- Hangs under the nose of a small drone and carries one end of a tilting camera. One on each side: 200,000 a year.
- Datum: tilt axis as x, x = 0 at the face toward the camera, outward positive, z up.
- Deck: 1.2 mm thick, flat underside at z = 12.3, with a 1.9 mm hole at x = 3, y = 0 for a 1.7 x 5 mm tapping screw, reached from above. Two low ribs under the deck stand 11.2 mm apart, either side of y = 0, and run from x = 1 to x = 5.
- Camera trunnion: 5 mm across, reaching to x = 2.2. It must turn easily. What turns with the camera stands 0.2 mm off the cheek's face.
- On one side of the drone a 1.6 mm peg at 5.1 mm radius turns with the camera. It must be stopped after 100 degrees, between 135 and 235 degrees from +y toward +z.
- A separate cap closes the outer side at x = 6.
- Loads: half of a 6 g camera, knocks, and up to 18 mN m from the peg.
- The floor is 21.7 mm below the axis.

The two sides differ only by the stop peg. I give every cheek the arc slot and turn the piece round for the other side, so one ABS mould makes them all.

It is a hollow round box, 18 mm across and 6 mm wide, with an 11 mm neck up to the deck. The neck fits between the deck's ribs, so a single screw holds the cheek. The ribs alone don't keep it square: play and draft leave the neck 0.3 mm in all over their 4 mm length, or about 4 degrees, and the cheek would rub on the camera, 0.2 mm away, well before that. So a jig must hold the cheek square while the screw is driven; once tight, the screw clamps it to the deck. The screw enters a boss from above and stays hidden. Its hole is at right angles to the draw, so a slide forms it with the top face.

Walls are 1.1 mm. That is too short a bearing, so a ring behind the face lengthens the 5.2 mm bore to 2.1 mm. A chamfer at its mouth helps the trunnion in.

The slot is 1.9 mm wide at 5.1 mm radius. With its round ends it gives the peg about 100 degrees. The lowest point is 9 mm below the axis, well off the floor. The open outer side lets the core out and is closed by the cap.

The part in CadQuery (millimetres):

```python
"""Cheek."""

import math
import cadquery as cq

DRAFT = 1.0
RIB_DRAFT = 0.6
BOSS = 3.8
PILOT = 1.35
TILT_AXIS = (0, -53, 21.7)
TILT = 90
PLAY = 0.2  # on the diameter of moulded running fits
DECK = 34
CASE_WALL = 1.1
CHEEK_D = 18
CHEEK_WIDE = 6
CHEEK_NECK = 11
CHEEK_SCREW = 3
TRUNNION = 5
STOP_PEG, STOP_RADIUS, STOP_ANGLE, OVERTRAVEL = 1.6, 5.1, -50, 5  # the peg that turns with the camera stops in the cheek's arc slot, just past each end of the tilt


def tan(degrees):
    return math.tan(math.radians(degrees))


def polar(radius, degrees):
    return radius * math.cos(math.radians(degrees)), radius * math.sin(math.radians(degrees))


CHEEK_TOP = DECK - TILT_AXIS[2]


def cheek_outline(x, by, top):
    r, w = CHEEK_D / 2 - by, CHEEK_NECK / 2 - by
    z = math.sqrt(r**2 - w**2)
    return (
        cq.Workplane("YZ", origin=(x, 0, 0))
        .moveTo(w, z)
        .lineTo(w, top)
        .lineTo(-w, top)
        .lineTo(-w, z)
        .threePointArc((0, -r), (w, z))
        .close()
        .val()
    )


def cheek_body(by, x0, x1, top):
    lean = (x1 - x0) * tan(DRAFT)
    low = cheek_outline(x0, by + lean, top - (lean if by else 0))
    high = cheek_outline(x1, by, top)
    return cq.Workplane(obj=cq.Solid.makeLoft([low, high], True))


def stop_slot():
    start = 180 - STOP_ANGLE - TILT - OVERTRAVEL + 1.5
    end = start + TILT + 2 * OVERTRAVEL - 3
    middle = (start + end) / 2
    inner = STOP_RADIUS - (STOP_PEG + 0.3) / 2
    outer = STOP_RADIUS + (STOP_PEG + 0.3) / 2
    return (
        cq.Workplane("YZ")
        .moveTo(*polar(outer, start))
        .threePointArc(polar(outer, middle), polar(outer, end))
        .tangentArcPoint(polar(inner, end), relative=False)
        .threePointArc(polar(inner, middle), polar(inner, start))
        .tangentArcPoint(polar(outer, start), relative=False)
        .close()
        .extrude(CASE_WALL + 0.1)
    )


def make_cheek():
    """Origin on the tilt axis, at the face toward the camera."""
    cheek = cheek_body(0, 0, CHEEK_WIDE, CHEEK_TOP).cut(
        cheek_body(CASE_WALL, CASE_WALL, CHEEK_WIDE, CHEEK_TOP - CASE_WALL)
    )

    trunnion_ring = cq.Workplane("YZ", origin=(0.5, 0, 0)).circle((TRUNNION + 2.4) / 2).extrude(1.6)
    screw_boss = (
        cq.Workplane("YZ", origin=(0.5, 0, CHEEK_TOP - (0.5 + 5.2) / 2))
        .rect(BOSS, 5.2 - 0.5)
        .extrude(CHEEK_SCREW + 1.8 - 0.5, taper=RIB_DRAFT)
    )
    cheek = cheek.union(trunnion_ring).union(screw_boss)

    cheek = (
        cheek.faces("<X")
        .workplane(origin=(0, 0, 0))
        .cskHole(TRUNNION + PLAY, TRUNNION + 0.8, 90)
    )
    pilot = cq.Workplane("XY", origin=(CHEEK_SCREW, 0, CHEEK_TOP)).circle(PILOT / 2).extrude(-4.4)
    return cheek.cut(pilot).cut(stop_slot())  # for the stop peg


result = make_cheek()
```
